To end a valve actuator's quarter turn at both positions, a cam on its pinion must meet one M6 stop screw at each end of travel, with up to 67 N m behind it, for 10,000 cycles. The pinion offers a seat 9 mm long above a shoulder: a 16.4 mm square with its corners rounded to 20.4 mm diameter. At both ends of travel, two sides of this square lie parallel to the screws. Both screws point the same way, 5 mm above that shoulder, on parallel lines 9.5 mm either side of the pinion's axis; their tips, 4.8 mm across, stop 11.5 mm short of the axis and can be set for 5° more or less, all inside a round pocket of 35 mm diameter, and 5,000 cams are needed a year.

Each screw takes 67 / 0.0095 = 7.1 kN on its tip, so the cam has to be hard and must not slip on the pinion. One outline along the whole 9 mm suits pressing and sintering in steel, hardened to 40 HRC, with no machining.

- **Stop faces:** two flats at right angles, each 11.5 mm from the axis. A quarter turn brings one and then the other square onto its screw.
- **Corner between them:** rounded to 9 mm. Left sharp, it would strike the second screw as soon as the cam left the first; rounded, it passes the tips by about 0.5 mm or more.
- **Outside:** 17.2 mm radius, which leaves 0.3 mm in the pocket.
- **Socket:** a 16.5 mm square with corners on 20.5 mm, so it slides onto the seat and drives on four flats. The screws press 9.5 mm off the axis, outside the socket's 8.25 mm half width, so most of each tip has solid metal behind it.

The part in CadQuery (millimetres):

```python
"""Stop cam."""

import cadquery as cq

STOP_FACE = 11.5
CAM_T = 9
CAM_R = 17.2
CAM_CORNER = 9
CAM_SEAT = 20.5
CAM_SQUARE = 16.5


def quarter_cam(r, face, corner, t):
    """A disc with two stop faces, a quarter turn apart."""
    stops = (
        cq.Workplane("XY", origin=(-face, -face, 0))
        .box(4 * r, 4 * r, t, centered=False)
        .edges("|Z")
        .fillet(corner)
    )
    return cq.Workplane("XY").circle(r).extrude(t).intersect(stops)


seat = (
    cq.Workplane("XY")
    .rect(CAM_SQUARE, CAM_SQUARE)
    .extrude(CAM_T)
    .intersect(cq.Workplane("XY").circle(CAM_SEAT / 2).extrude(CAM_T))
)

result = quarter_cam(CAM_R, STOP_FACE, CAM_CORNER, CAM_T).cut(seat)
```
